- Closes the gap round a painted steel column that rises out of a control cabinet, so that cardboard dust stays outside.
- The column is 180 mm square with 15 mm corner radii. It slides 550 mm at up to 100 mm/s.
- Below lies a steel frame, above it the cabinet's sheet-metal deck. Both have openings 186 mm wide round the column, and their facing surfaces are 11 mm apart. In two opposite sides of the frame's opening there is a slot, 60 mm wide and 40 deep.
- The column may wander by a few tenths of a millimetre. It must not be scratched or held back.
- Dry indoor air, 5 to 35 °C.
- One for each machine, 200 a year.

A rubber lip would seal tighter, but it would drag and stick on dry paint. Felt slides, catches dust and gives way when the column wanders.

I make it a closed square ring, 12 mm thick. Frame and deck press it to 11, so dust can't creep over or under it. Only at the frame's two slots does it bridge 60 mm without support.

The opening is 178 mm square with 14 mm corners. The felt therefore presses on the column by 1 mm all round, corners included. It needs that much to touch everywhere: frame and deck hold the ring, so it can't follow the column. With a press of only 0.3 mm, a gap of 0.2 would open on the side that the column leaves when it wanders by 0.5 mm. With 1 mm, the felt still presses by 0.5 mm on that side. A millimetre or so is little for soft felt 14 mm wide, and little enough not to brake the lift.

The ring is 14 mm wide, 206 mm over all. One millimetre is the press on the column, three bridge the gap to the frame's opening and, beside the slots, 10 lie on the frame, which keeps the ring from being drawn into the gap as the column moves.

A steel-rule die cuts inside and outside in one stroke, and felt this thick needs no other work.

The model, in CadQuery:

```python
"""Column wiper. Felt between top frame and deck, which closes the gap round the column."""

import cadquery as cq

COLUMN = 180
COLUMN_R = 15
WIPER_W, WIPER_T, WIPER_GRIP = 13, 12, 1  # the grip keeps the felt on the column when that wanders by 0.5

opening = (
    cq.Workplane("XY")
    .rect(COLUMN - 2 * WIPER_GRIP, COLUMN - 2 * WIPER_GRIP)
    .extrude(WIPER_T)
    .edges("|Z")
    .fillet(COLUMN_R - WIPER_GRIP)
)

wiper = (
    cq.Workplane("XY")
    .rect(COLUMN + 2 * WIPER_W, COLUMN + 2 * WIPER_W)
    .extrude(WIPER_T)
    .edges("|Z")
    .fillet(COLUMN_R + WIPER_W)
    .cut(opening)
)

result = wiper
```
